- Holds a round vacuum gauge in a control panel from behind.
- Datum: the gauge's axis and the panel's front face; distances run rearward.
- The panel is 1.21 steel with a 61 mm hole. The gauge's 75 mm front flange rests on its face.
- The gauge's case is 60 in diameter and ends at 30. From there an M14 × 1.5 stem runs back to 52.
- A 7 mm thick nut, 21 across flats, goes on the stem and pulls the gauge home. A pipe union follows on the same stem, from 41.
- A vent fitting of 11 mm radius is centred 42 to the left and 34 below.
- Loads are small: the gauge weighs 0.14 kg, and the atmosphere pulls on its pipe with about 3 N.
- Dry, indoors, out of sight. 600 a year.

A U-shaped bridge over the case turns the nut's pull into pressure on the panel. It is one strip of 1.52 mm galvanised steel, laser cut and folded twice. Unseen in a dry place, it needs no further coating.

The span is 72 outside, so the legs clear the case by 4.5 and land 4 outside the panel's hole. They are 31.3 long, which holds the bridge 1 mm behind the case: the nut pulls on the gauge and never just squeezes the bridge against it. Bridge and nut end at 39.5, short of the union.

A 14.5 hole takes the stem. The strip is 26 wide, wider than the nut, and stands upright, 18 clear of the vent fitting. It is springy, so the nut should only be nipped up.

The part in FreeCAD (millimetres):

```python
"""Gauge clamp. z = 0 is the bridge's rear face, 32.52 behind the panel's front face; z runs forward to the panel, and y runs up."""

import FreeCAD as App
import Part
from FreeCAD import Vector

T_CASE = 1.21
T_CABINET = 1.52
GAUGE_CASE = 60
GAUGE_DEPTH = 30
GAUGE_CLAMP_WIDTH, GAUGE_CLAMP_SPAN, GAUGE_CLAMP_Z = 26, GAUGE_CASE + 12, -GAUGE_DEPTH - 1 - T_CABINET
GAUGE_THREAD = (14, 1.5, -12.5, 0)


def rounded_block(span, z0, z1, radius):
    """A block as wide as the clamp, with its two lower edges along x rounded."""
    box = Part.makeBox(GAUGE_CLAMP_WIDTH, span, z1 - z0, Vector(-GAUGE_CLAMP_WIDTH / 2, -span / 2, z0))
    edges = [e for e in box.Edges if abs(e.CenterOfMass.z - z0) < 1e-3 and abs(e.CenterOfMass.x) < 1e-3]
    return box.makeFillet(radius, edges)


leg = -GAUGE_CLAMP_Z - T_CASE
clamp = rounded_block(GAUGE_CLAMP_SPAN, 0, leg, 2 * T_CABINET)
clamp = clamp.cut(rounded_block(GAUGE_CLAMP_SPAN - 2 * T_CABINET, T_CABINET, leg, T_CABINET))
clamp = clamp.cut(Part.makeCylinder((GAUGE_THREAD[0] + 0.5) / 2, T_CABINET))

result = clamp.removeSplitter()
Part.show(result)
```
